- Joins a robot wrist's output to its Ø74 tool flange. Depths are from the wrist-side end.
- Output ring: face at 5 mm, pilot Ø21, six M3 on Ø28, every 60° from 30°, one Ø3 dowel on that circle at 0°.
- Round it a fixed bearing ring, Ø68, reaches to 4 mm and must not be touched. A seal's lip runs on the hub's end at radius 36.5.
- Tool flange: seats at 20 mm, with a Ø42 pilot 3 mm long. Three M4 on Ø52 at 0, 180 and 270°, and a Ø4 dowel at radius 32, 90°.
- A Ø37 circuit board hangs from it to 17 mm, its sockets to 13.5 within radius 7.
- Two push buttons at ±25° and a socket at 120°, each Ø7, lead inside.
- Torque peaks at 36 N m. 50 a year.

Both faces are round and must run true to each other, so the hub is turned from 6061 bar. The wrist side has a recess Ø70 and 5 mm deep, 1 mm clear of the fixed ring all round. What remains outside it is a rim 2 mm wide, and that is just what the seal's lip runs on.

A 6 mm web bolts to the output. M3 x 12 screws then have 6 mm in the ring. At about 2.2 kN each and friction of 0.15, six of them hold 28 N m. The dowel takes the other 8, which is 570 N, or 81 MPa in shear.

Beyond the web a Ø42 bore serves as the flange's pilot and as the room for board, plugs and screw heads. Three radial Ø7 holes at 15 mm open into it.

On each side a dowel and a pilot must fit at once, so I hold the dowel holes to Ø0.02 and the pilots to Ø0.025 in position.

The model, in build123d:

```python
"""Tool hub."""

import math
from types import SimpleNamespace
from build123d import *

PITCH = {2: 0.4, 2.5: 0.45, 3: 0.5, 4: 0.7, 5: 0.8, 6: 1, 8: 1.25, 10: 1.5}
CLEAR = {2.5: 2.9, 3: 3.4, 4: 4.5, 5: 5.5, 6: 6.6, 8: 9, 10: 11}
CAP_HEAD = {2.5: 4.5, 3: 5.5, 4: 7, 5: 8.5, 6: 10, 8: 13, 10: 16}
LEAD_IN = 0.5
FLANGE_REACH = 88
SEAM = 2
R_WRIST = 38
WRIST_MOUTH = 52
PROUD = 6
RECESS = 5
CARRIER_H = 5
PCB = 1.6
SEAL_STRETCH = 0.6
CUP_FLANGE = 6
BRAKE_H = 11
SOCKET_H = 4.5
BRAKE_LEAD = 2
PRELOAD_GAP = 1


def cartridge(**sizes):
    j = SimpleNamespace(**sizes)
    j.z_bearing = PROUD - j.bearing
    j.z_spline = j.z_bearing - j.cup - 1
    j.z_teeth = j.z_spline + 1 + j.teeth
    j.z_front = j.z_teeth + 2
    j.z_plate = j.z_bearing - j.flange
    j.z_seat = j.z_plate - CUP_FLANGE
    j.z_ring = j.z_seat - j.ring
    j.z_hub = j.z_spline - j.seal[1] - 1 - j.ball[2]
    j.z_wall = j.z_hub - j.motor + 1
    j.z_floor = j.z_wall - j.ball[2] - PRELOAD_GAP
    j.z_brake = j.z_floor - 1.5
    j.z_sense = j.z_brake - BRAKE_H
    j.z_rear = j.z_sense - 3.5
    j.z_drive = j.z_sense - 2 * CARRIER_H - PCB
    j.z_socket = j.z_drive - PCB - SOCKET_H / 2
    j.z_tail = j.z_sense - CARRIER_H - PCB - 3
    j.shaft, j.out_d, j.pilot, j.seal_bore = j.ball[0], j.pitch_d + 4.5, j.stator[0] + 2, j.d - SEAL_STRETCH
    j.board_pcd, j.lead_pcd, j.board_bore = j.board - 7, j.board - 4 - j.lead_way, j.tube[0] + 4
    j.lane = j.phase + 0.2
    j.motor_socket = 3 * j.lane + BRAKE_LEAD + 1
    j.y_link, j.y_motor = -(j.board_bore + 1 + j.socket) / 2, (j.board_bore + 1 + j.motor_socket) / 2
    return j


J14 = cartridge(size=14, link=R_WRIST, d=68, pcd=60.5, bolts=6, bolt=3, bolt_l=30, keeper_l=20, bore=53, ring=8, bearing=9, cup=23.5, teeth=6, flange=11, pitch_d=35.6, out_pcd=28, out=3, out_l=12, web=6, spigot=21, dowel=3,
                ball=(15, 24, 5), ball_name="6802", spring_t=0.3, spring_free=2.2, seal=(21, 3), shaft_bore=11, tube=(10, 1), stator=(48, 28), motor=14, board=46, small=2.5, lead_way=3.2, phase=1.3, socket=9,
                watts=80, torque=(10, 36), grams=(90, 120, 120, 20, 30, 100, 28, 80))
HUB_R = 37
HUB_BORE = 42
FLANGE_T = 14
FLANGE_SCREW_PCD = 52
HUB_L = FLANGE_REACH - WRIST_MOUTH - SEAM - FLANGE_T
HUB_BUTTONS, HUB_SOCKET, HUB_HOLE_Z = (25, -25), 120, 15
FLANGE_PIN = [(0, 32)]
DOWN = (Align.CENTER, Align.CENTER, Align.MAX)


def facing(at, normal, x=None):
    """A plane through a point; its x runs along X, or along Y if it faces along X."""
    return Plane(at, x_dir=x or ((0, 1, 0) if abs(normal[0]) > 0.9 else (1, 0, 0)), z_dir=normal)


def level(z, way=1):
    return facing((0, 0, z), (0, 0, way))


def around(pcd, count, start=0):
    return [(pcd / 2 * math.cos(a), pcd / 2 * math.sin(a)) for a in (math.radians(start + 360 * k / count) for k in range(count))]


def outline(points, plane=Plane.XY):
    """A polygon; a third number rounds that corner."""
    if sum(a[0] * b[1] - a[1] * b[0] for a, b in zip(points, [*points[1:], points[0]])) < 0:
        points = points[::-1]
    with BuildSketch() as sketch:
        Polygon(*[p[:2] for p in points], align=None)
        for p in points:
            if len(p) > 2:
                fillet(min(sketch.vertices(), key=lambda v: (v.X - p[0]) ** 2 + (v.Y - p[1]) ** 2), p[2])
    return plane * sketch.sketch


def turn(points, mode=Mode.ADD):
    """Revolves (r, z) points about Z."""
    revolve(outline(points, Plane.XZ), Axis.Z, mode=mode)


def holes(plane, spots, d, depth, mode=Mode.SUBTRACT):
    """Round holes that run into the plane; with Mode.ADD, bosses."""
    with Locations(*[plane.location * Pos(*s) for s in spots]):
        Cylinder(d / 2, depth, align=DOWN, mode=mode)


def tapped(plane, spots, m, depth):
    """Blind threads, drilled three pitches deeper."""
    holes(plane, spots, m, depth)
    holes(plane, spots, m - PITCH[m], depth + 3 * PITCH[m])


def lead_in(plane, spots, d, size=LEAD_IN):
    with Locations(*[plane.location * Pos(*s) for s in spots]):
        Cone(d / 2 - size, d / 2 + size, 2 * size, align=DOWN, mode=Mode.SUBTRACT)


def output_screws(j):
    return around(j.out_pcd, 6, 30)


def output_dowel(j):
    return [(j.out_pcd / 2, 0)]


def web_depth(j):
    return RECESS + j.web + 1.5


def flange(mouth, j, spot_face=True):
    """Bolts to a cartridge's output: a recess, a pilot bore, six holes and a dowel."""
    holes(mouth, [(0, 0)], j.d + 2, RECESS)
    holes(mouth, [(0, 0)], j.spigot, web_depth(j) + 1)
    lead_in(mouth.offset(-RECESS), [(0, 0)], j.spigot - LEAD_IN, LEAD_IN * 0.75)
    holes(mouth, output_screws(j), CLEAR[j.out], web_depth(j))
    holes(mouth, output_dowel(j), j.dowel, web_depth(j))
    if spot_face:
        holes(mouth.offset(-RECESS - j.web), [(0, 0)], j.out_pcd + CAP_HEAD[j.out] + 1.5, 3)


HUB_IN = level(0, -1)
FLANGE_SCREWS = around(FLANGE_SCREW_PCD, 4)[::2] + [(0, -FLANGE_SCREW_PCD / 2)]


def hub_side(angle):
    way = (math.cos(math.radians(angle)), math.sin(math.radians(angle)), 0)
    return facing((HUB_R * way[0], HUB_R * way[1], HUB_HOLE_Z), way, (0, 0, 1))


with BuildPart() as hub:
    turn([(0, 0), (HUB_R, 0), (HUB_R, HUB_L), (HUB_BORE / 2 + 0.3, HUB_L), (HUB_BORE / 2, HUB_L - 0.3), (HUB_BORE / 2, RECESS + J14.web), (0, RECESS + J14.web)])
    flange(HUB_IN, J14, spot_face=False)
    tapped(level(HUB_L), FLANGE_SCREWS, 4, 8)
    holes(level(HUB_L), FLANGE_PIN, 4, 5.5)
    for angle in (*HUB_BUTTONS, HUB_SOCKET):
        holes(hub_side(angle), [(0, 0)], 7, HUB_R - HUB_BORE / 2 + 1)

result = hub.part
```
